Please design the piece that ties both ends of a GT2 belt to a moving steel arm in a pen plotter. The belt is 6 mm wide, with teeth every 2 mm, and 1.38 mm thick over them.

The belt's smooth back lies against the arm's flat face. Take as datum the belt's centre line on that face, at the point where its two ends meet. The arm has two M3 threads, 6 mm either side of that point and 7 mm below the line.

The belt's return run passes 12 mm in front of the face. At the end of travel an idler comes within 13.5 mm of the datum along the belt, and a steel sheet lies 10.5 mm above the line.

Each belt end pulls with up to 30 N, reversing at every stroke. It must not creep over years. Volume: 4,000 a year.

A smooth clamp would rely on squeeze, which relaxes. Teeth hold by shape, so I mould a toothed jaw in glass-filled nylon. At 4,000 a year the mould also gives the fine grooves without machining.

Twelve grooves at 2 mm pitch take six teeth of each belt end, so each tooth carries 30 / 6 = 5 N. The pocket is 1.41 deep for a 1.38 belt. The jaw therefore screws down hard on the steel and the belt is trapped, not crushed. The channel is 5.9 wide and grips the 6 mm belt by its edges while the jaw is being fitted.

The body is 24 long, 12 to each side, which clears the idler by 1.5. It is 16.5 high and 3.5 thick, far from the return run. Two 3.4 holes sit below the channel with over 2 mm of material around them. The outer walls have 1° of draft.

The part in CadQuery (millimetres):

```python
"""Belt clamp. A toothed jaw for GT2 belt. Its face z = 0 is screwed hard onto the arm, so the belt is caught by its teeth and needs no squeeze."""

import cadquery as cq

CLEAR = {3: 3.4, 4: 4.5, 5: 5.5}
BELT_PITCH, BELT_W, BELT_BACK, BELT_TOOTH, TOOTH_R = 2, 6, 0.63, 0.75, 0.6
CLAMP_TEETH = 6
CLAMP_T = 3.5
CLAMP_EDGES = (-11, 5.5)
CLAMP_L = 2 * CLAMP_TEETH * BELT_PITCH
CLAMP_SCREWS, CLAMP_DROP = 12, 7  # the screws lie below the belt's return run, their axes 17.5 under the steel sheet
SIDES = (-1, 1)


def belt_clamp_body():
    outline = cq.Sketch().rect(CLAMP_L, CLAMP_EDGES[1] - CLAMP_EDGES[0]).vertices().fillet(1.5).reset()
    return (
        cq.Workplane("XY", origin=(0, sum(CLAMP_EDGES) / 2, 0))
        .placeSketch(outline)
        .extrude(CLAMP_T, taper=1)
    )


depth, width = BELT_BACK + BELT_TOOTH - TOOTH_R, BELT_W - 0.1  # the channel holds both ends by their edges until it is screwed on
channel = cq.Workplane("XY").box(CLAMP_L, width, depth, centered=(True, True, False))
teeth = (
    cq.Workplane("XZ", origin=(0, 0, depth))
    .rarray(BELT_PITCH, 1, 2 * CLAMP_TEETH, 1)
    .circle(TOOTH_R + 0.03)
    .extrude(width / 2, both=True)
)
clamp = (
    belt_clamp_body()
    .cut(channel)
    .cut(teeth)
    .faces(">Z")
    .workplane(origin=(0, 0, CLAMP_T))
    .pushPoints([(s * CLAMP_SCREWS / 2, -CLAMP_DROP) for s in SIDES])
    .hole(CLEAR[3])
)

result = clamp
```
